- This piece doubles a grabber's jaw blade, so that the jaw also grips in the upper 2 mm layer, and it limits how far the jaws open.
- Datum: jaw pivot at (0, 0), x along the mid line of the teeth, y toward the blade's back.
- The blade below has six teeth at x = 16.1 to 43.1, every 5.4 mm, with crests at y = -0.5 and hollows at y = 0.5. Crests are 1.7 mm wide and feet 3.1 mm. Its back is an arc of 22 mm radius about (26.5, -8.5).
- Two keys come up from below, 1.8 to 2.2 mm thick: one along x at (21.2, 6.4), 6.3 mm over its barbs, one along y at (34.1, 6.4), 4.3 mm. The barbs must bite here.
- In this layer the other jaw's lever, 7.5 mm wide, turns about the datum. Shut, its centre line stands at 150° from x. Opening brings it toward 30°, where the linkage locks. Stop it between 55° and 70°.
- Loads: up to 4.4 N at the tip, 4.5 N at the stop.
- Yearly need: 20,000, each broken by hand from a flat set.

The toothed edge and the back follow the blade below, so both layers meet the opposing jaw together. What is left to choose is the root end, and that becomes the stop.

The plate ends in a straight heel at x = 9 mm, with its outer corner at (9, 9.1). That corner meets the edge of the other lever when the lever's centre line stands at 62.4°, which is 32° before it locks. The heel's inner corner is rounded to 0.6 mm.

The slots are 6.0 and 4.0 mm long, so each barb bites 0.15 mm into the slot's end. Their width of 2.2 mm takes any key thickness. The keys lie at right angles and locate by their ends, so one fixes the plate along the blade and the other across it.

It is laser-cut from 2 mm basswood plywood, grain along the blade, with no tooling. One tab sits on the back near the tip and one on the straight edge behind the heel, where neither grips nor stops anything.

CAD program (build123d, mm):

```python
"""Left jaw plate. Doubles the left blade from above, so that the jaw fills both layers.

Drawn turned over: the face at z = 0 is the upper one, and that at z = 2 lies on the blade.
"""

from math import cos, radians, sin, sqrt, tan
from build123d import *

SHEET = 2  # basswood plywood, for every wooden piece
SHEET_TOLERANCE = 0.2  # either way
TAB = 0.5  # width of a tab
STUB = 0.1  # what stays of it on the piece
BAR = 7.5  # width of every bar
LEVER = 14  # pivot to pivot, on the jaw links
CRANK = 30  # angle between lever and blade
BACK_RADIUS = 22
BACK_CENTRE = (26.5, -8.5)
NECK = 9.1  # y of the straight edge between lever and back
SHOULDER_RADIUS = 8
NAPE_RADIUS = 2  # where the neck meets the back
BACK_TAB_ANGLE = 37  # about the back's centre, near the tip
THROAT = 12  # x at which the lever's inner edge turns toward the teeth
THROAT_ANGLE = 70
THROAT_RADIUS = 1.5
LIP_RADIUS = 0.6  # where the throat meets the toothed edge
TIP_RADIUS = 0.8
HEEL = 9  # x of the outer corner of a jaw plate's straight end, which is the opening stop
HEEL_INNER = {"left": HEEL, "right": 10.2}  # x of its inner corner
HEEL_RADIUS = 0.6  # on the left plate's inner corner
TOOTH_PITCH = 5.4
TOOTH_DEPTH = 1
TOOTH_CREST = 1.7
TOOTH_FOOT = 3.1
TOOTH_RADIUS = 1
FIRST_TOOTH = 13.4
GAPS = 6  # between the right jaw's seven teeth; the left jaw has a tooth for each
KEY_LINE = 6.4  # y of both slots
LONG_SLOT, LONG_SLOT_AT = 6, (21.2, KEY_LINE)
SHORT_SLOT, SHORT_SLOT_AT = 4, (34.1, KEY_LINE)
SLOT_WIDTH = SHEET + SHEET_TOLERANCE  # takes a key of the thickest sheet
PIN = 2  # the standard model shaft
PIVOT_HOLE = PIN + 0.1  # in both layers: tight on the knurl, a running fit on the shank


def polar(length, angle, start=(0, 0)):
    return (start[0] + length * cos(radians(angle)), start[1] + length * sin(radians(angle)))


def tab_on(centre, radius, angle):
    """Place of a tab on a round edge; its x points away from the piece."""
    return Location(polar(radius, angle, centre), angle)


LEVER_EYE = polar(-LEVER, CRANK)
BACK_TAB = tab_on(BACK_CENTRE, BACK_RADIUS, BACK_TAB_ANGLE)
JAW_LINK_TABS = [BACK_TAB, tab_on(LEVER_EYE, BAR / 2, 180 + CRANK)]
JAW_PLATE_TABS = [BACK_TAB, Location(((HEEL + THROAT) / 2, NECK), 90)]


def on_back(y, side=1):
    """The point of the blade's back at y: toward the tip, or with side -1 toward the neck."""
    return (BACK_CENTRE[0] + side * sqrt(BACK_RADIUS**2 - (y - BACK_CENTRE[1]) ** 2), y)


def on_lever(x, side):
    """The point at x of the lever's outer edge (side 1) or inner edge (side -1)."""
    return (x, x * tan(radians(CRANK)) + side * BAR / 2 / cos(radians(CRANK)))


def toothed_edge(hand):
    """Corners of the gripping edge from throat to tip. The right jaw begins and ends on a crest, the left in a hollow."""
    foot, crest = TOOTH_DEPTH / 2, -TOOTH_DEPTH / 2
    tooth = [(-TOOTH_FOOT / 2, foot), (-TOOTH_CREST / 2, crest), (TOOTH_CREST / 2, crest), (TOOTH_FOOT / 2, foot)]
    if hand == "right":
        level, corners = crest, [(FIRST_TOOTH + k * TOOTH_PITCH + x, y) for k in range(GAPS + 1) for x, y in tooth][2:-2]
    else:
        level, corners = foot, [(FIRST_TOOTH + (k + 0.5) * TOOTH_PITCH + x, y) for k in range(GAPS) for x, y in tooth]
    lip = (THROAT + (on_lever(THROAT, -1)[1] - level) / tan(radians(THROAT_ANGLE)), level)
    return lip, corners, on_back(level)


def corners_at(sketch, *points):
    return [sketch.vertices().sort_by_distance((*point, 0))[0] for point in points]


def jaw_sketch(hand, lever, relief=0):
    """The toothed blade with its two key slots, longer by relief; it runs on into the lever, or ends at the heel."""
    lip, teeth, tip = toothed_edge(hand)
    throat, nape = on_lever(THROAT, -1), on_back(NECK, -1)
    shoulder = ((NECK - on_lever(0, 1)[1]) / tan(radians(CRANK)), NECK)
    with BuildSketch() as jaw:
        with BuildLine():
            if lever:
                outer, inner = polar(BAR / 2, CRANK + 90, LEVER_EYE), polar(BAR / 2, CRANK - 90, LEVER_EYE)
                Polyline(nape, shoulder, outer)
                ThreePointArc(outer, polar(-BAR / 2, CRANK, LEVER_EYE), inner)
            else:
                inner = on_lever(HEEL_INNER[hand], -1)
                Polyline(nape, (HEEL, NECK), inner)
            Polyline(inner, throat, lip, *teeth, tip)
            RadiusArc(tip, nape, -BACK_RADIUS)
        make_face()
        fillet(corners_at(jaw, *teeth), TOOTH_RADIUS)
        fillet(corners_at(jaw, throat), THROAT_RADIUS)
        fillet(corners_at(jaw, lip), LIP_RADIUS)
        fillet(corners_at(jaw, tip), TIP_RADIUS)
        fillet(corners_at(jaw, nape), NAPE_RADIUS)
        with Locations(LONG_SLOT_AT):
            Rectangle(LONG_SLOT + relief, SLOT_WIDTH, mode=Mode.SUBTRACT)
        with Locations(SHORT_SLOT_AT):
            Rectangle(SLOT_WIDTH, SHORT_SLOT + relief, mode=Mode.SUBTRACT)
        if lever:
            fillet(corners_at(jaw, shoulder), SHOULDER_RADIUS)
            with Locations((0, 0), LEVER_EYE):
                Circle(PIVOT_HOLE / 2, mode=Mode.SUBTRACT)
        elif hand == "left":
            fillet(corners_at(jaw, inner), HEEL_RADIUS)
        with Locations(*(JAW_LINK_TABS if lever else JAW_PLATE_TABS)):
            Rectangle(2 * STUB, TAB)
    return jaw.sketch


with BuildPart() as plate:
    extrude(jaw_sketch("left", lever=False), amount=SHEET)

result = plate.part
```
